Two of a toy quadcopter's four rotors turn anticlockwise, seen from above, and each of these propellers must lift 43 g in hover at about 3,850 rpm and 66 g at 4,800 rpm, for no more than 9.8 mN m. It sits on a stub whose top is z = 0: 4.64 mm across with flats 3.74 mm apart there, and 4.9 and 4.0 mm at z = -13.6, with a central pilot for a 1.7 mm screw whose head is 3.2 mm wide and 1.4 mm high. The neighbouring shaft is 160 mm away, a fixed collar with an 8 mm hole ends at z = -11.6, and children will fly it into things; the yearly need is 200,000.

Crashes decide the material: PP bends where a stiffer plastic would snap, and it moulds in thin blades. Two blades reach 74.5 mm at most, which leaves 11 mm to an equal neighbour.

The blades are broad, about 23 mm near the root, because they turn slowly. They are cambered, pitched about 22 degrees inboard and 17 at the tip, and thin from 1.7 to 0.7 mm. At 22 mm radius each carries 0.33 N x 30 mm = 10 N mm; taken as a flat strip of 23 x 0.85 mm that is 3.6 MPa.

The hub's socket follows the stub's taper and flats with 0.04 mm a side, over 13.6 mm, so the flats carry the torque and the length keeps the disc true. The screw only holds the lift. Its head is sunk in a 4.4 mm recess above a 1.2 mm floor.

The part in CadQuery (millimetres):

```python
"""Propeller B. Turns anticlockwise. The stub's top, z = 0 in the brief, lies at z = 118.6 here."""

import math
import cadquery as cq

DRAFT = 1.0  # degrees, for a post that is given none; each one here has its own
CLEAR = 1.9
TUBE_TOP = 102
END_FLOAT = 0.25
ADAPTER_TOP, ADAPTER_D, ADAPTER_FLATS = 118.6, 4.9, 4.0
BLADE_FRONT, BLADE_BACK = -9, 18.5
BLADE_ROWS = [(0, 121.2, 121.2, 0, 1.7), (4, 121.4, 118.3, 0.8, 1.6), (9, 121.7, 113.3, 1.8, 1.2), (15, 122, 111.2, 2.1, 0.95), (22, 122.2, 110.9, 2.2, 0.85),
              (35, 122.4, 111.2, 2.3, 0.8), (52, 122.2, 111.8, 2.2, 0.75), (75, 121.4, 112.8, 1.8, 0.7)]
BLADE_OUTLINE = [(-1, -4.9, 0), (5.5, -7.6, 6), (74.5, 0, 0.8), (69.2, 11, 3), (19.6, 17.6, 1.2), (6.5, 4.6, 7), (-1, 5.7, 0)]  # corners and their radii
HUB_D, HUB_FOOT, HUB_TOP, HUB_RECESS, HUB_FLOOR = 7, 105, 121.2, 4.4, 1.2


def tan(degrees):
    return math.tan(math.radians(degrees))


def between(rows, at):
    """The row at that station, on curves that pass through the given rows and never overshoot them."""
    rows = sorted(rows)
    rates = [[(v - u) / (b[0] - a[0]) for u, v in zip(a, b)] for a, b in zip(rows, rows[1:])]
    slopes = [rates[0], *([2 * p * q / (p + q) if p * q > 0 else 0 for p, q in zip(a, b)] for a, b in zip(rates, rates[1:])), rates[-1]]
    k = max([0] + [i for i, row in enumerate(rows[:-1]) if row[0] <= at])
    h = rows[k + 1][0] - rows[k][0]
    t = (at - rows[k][0]) / h
    return [(1 + 2 * t) * (1 - t) ** 2 * a + t * (1 - t) ** 2 * h * p + t * t * (3 - 2 * t) * b + t * t * (t - 1) * h * q
            for a, b, p, q in zip(rows[k], rows[k + 1], slopes[k], slopes[k + 1])]


def stations(start, end, count):
    return [start + (end - start) * k / count for k in range(count + 1)]


def post(x, y, root, tip, d, draft=DRAFT):
    """A round boss or pin along z, d across at its tip and drafted toward its root."""
    height = abs(tip - root)
    wide = d / 2 + height * tan(draft)
    base, direction = cq.Vector(x, y, root), cq.Vector(0, 0, 1 if tip > root else -1)
    if draft:
        return cq.Workplane(obj=cq.Solid.makeCone(wide, d / 2, height, base, direction))
    return cq.Workplane(obj=cq.Solid.makeCylinder(d / 2, height, base, direction))


def blade_lines():
    """At each station along a blade: the three control points of its middle line, from front to back, and its thickness."""
    for x in stations(0, BLADE_ROWS[-1][0], 20):
        _, front, back, camber, thick = between(BLADE_ROWS, x)
        yield (cq.Vector(x, BLADE_FRONT, front), cq.Vector(x, (BLADE_FRONT + BLADE_BACK) / 2, (front + back) / 2 + 2 * camber),
               cq.Vector(x, BLADE_BACK, back), thick)


def make_blade():
    """A cambered, twisted plate along +x, cut to the blade's outline."""
    wires = []
    for a, middle, b, thick in blade_lines():
        edge, belly = cq.Vector(0, 0, thick * 0.42), cq.Vector(0, 0, thick * 0.58)
        wires.append(cq.Wire.assembleEdges([
            cq.Edge.makeBezier([a + edge, middle + belly, b + edge]), cq.Edge.makeLine(b + edge, b - edge),
            cq.Edge.makeBezier([b - edge, middle - belly, a - edge]), cq.Edge.makeLine(a - edge, a + edge)]))
    corners = [corner[:2] for corner in BLADE_OUTLINE]
    outline = cq.Sketch().polygon(corners + corners[:1])
    for x, y, radius in BLADE_OUTLINE:
        if radius:
            outline = outline.vertices(cq.selectors.NearestToPointSelector((x, y, 0))).fillet(radius).reset()
    trim = cq.Workplane("XY", origin=(0, 0, HUB_FOOT)).placeSketch(outline).extrude(20)
    return cq.Workplane(obj=cq.Solid.makeLoft(wires)).intersect(trim)


def adapter_outside(play=0.0):
    """The drafted stub with two flats that drives a propeller."""
    wires = []
    for z in (TUBE_TOP + END_FLOAT, ADAPTER_TOP):
        less = 2 * (z - HUB_FOOT) * tan(0.55) - play
        r, y = (ADAPTER_D - less) / 2, (ADAPTER_FLATS - less) / 2
        x = math.sqrt(r * r - y * y)
        wires.append(
            cq.Workplane("XY", origin=(0, 0, z))
            .moveTo(x, -y)
            .threePointArc((r, 0), (x, y))
            .lineTo(-x, y)
            .threePointArc((-r, 0), (-x, -y))
            .close()
            .val()
        )
    return cq.Workplane(obj=cq.Solid.makeLoft(wires, True))


def hub_recess():
    return [post(0, 0, HUB_TOP + 2, ADAPTER_TOP + HUB_FLOOR, HUB_RECESS, 2), post(0, 0, HUB_TOP, ADAPTER_TOP, CLEAR, 0)]


def make_propeller_a():
    """Turns clockwise, seen from above."""
    blade = make_blade()
    propeller = (
        blade.union(blade.rotate((0, 0, 0), (0, 0, 1), 180))
        .union(post(0, 0, HUB_TOP, HUB_FOOT, HUB_D - 0.3, 0.55))
        .cut(adapter_outside(0.08))
    )
    for recess in hub_recess():
        propeller = propeller.cut(recess)
    return propeller


result = make_propeller_a().mirror("XZ")
```
